Choose a temperature sensor for a heat sink that stands on a circuit board. Its signal drives a fan or an over-temperature cut-out, between 25 and 100 °C.

Heights are from the board's top, distances from the sink's vertical face. An M3 screw with a 5.6 mm head enters the face 16.5 mm up. The board is 1.6 mm thick and has two 0.8 mm holes, 2.54 mm apart, 3.6 mm from the face and centred below the screw. Neighbouring parts leave 10 mm free to each side, and the sink overhangs at 24.5 mm. The sink may carry noise from the switches, so the sensing element must be insulated from it. It is screwed on first and soldered with the board. Each supply takes two, which makes 60,000 a year.

A thermistor potted in a ring lug is a catalogue part, and a screw presses it to the metal, so it follows the sink and not the air. The type is 100 kilohm with B 4250, insulated inside its copper lug.

The lug is 0.8 mm thick, with a 7 mm eye and a 3.2 mm hole for the M3 screw. A 3.5 mm wide tail leads down to the potted body, 4.4 mm across and 7 mm tall, between 4 and 11 mm above the board. The screw head ends at 13.7 mm, so a driver and the head clear the body by 2.7 mm.

Two 0.5 mm leads drop straight from the body into the board's holes, with 0.3 mm play, and stand out 1.2 mm below for soldering. No wires or plug are needed.

The model, in FreeCAD:

```python
"""Sink sensor. A thermistor potted in a ring lug; its back lies on x = 0, the board's top at z = 0."""

import FreeCAD as App
import Part
from FreeCAD import Vector

M3_CLEAR = 3.2
LUG_T = 0.8
PCB, LEAD_OUT = 1.6, 1.2
PIN_PITCH = 2.54
SINK_SCREW_H = 16.5
STAND = 4
ROW = 3.6
SENSOR_LEADS = [(ROW, s * PIN_PITCH / 2, 0.5) for s in (-1, 1)]


screw = Vector(0, 0, SINK_SCREW_H)
sensor = Part.makeCylinder(3.5, LUG_T, screw, Vector(1, 0, 0))
sensor = sensor.fuse(Part.makeBox(LUG_T, 3.5, 8, Vector(0, -3.5 / 2, SINK_SCREW_H - 8)))
sensor = sensor.cut(Part.makeCylinder(M3_CLEAR / 2, LUG_T, screw, Vector(1, 0, 0)))
sensor = sensor.fuse(Part.makeCylinder(2.2, 7, Vector(2.6, 0, STAND)))
for x, y, d in SENSOR_LEADS:
    lead = Part.makeCylinder(d / 2, STAND + PCB + LEAD_OUT, Vector(x, y, STAND), Vector(0, 0, -1))
    sensor = sensor.fuse(lead)

result = sensor.removeSplitter()
Part.show(result)
```
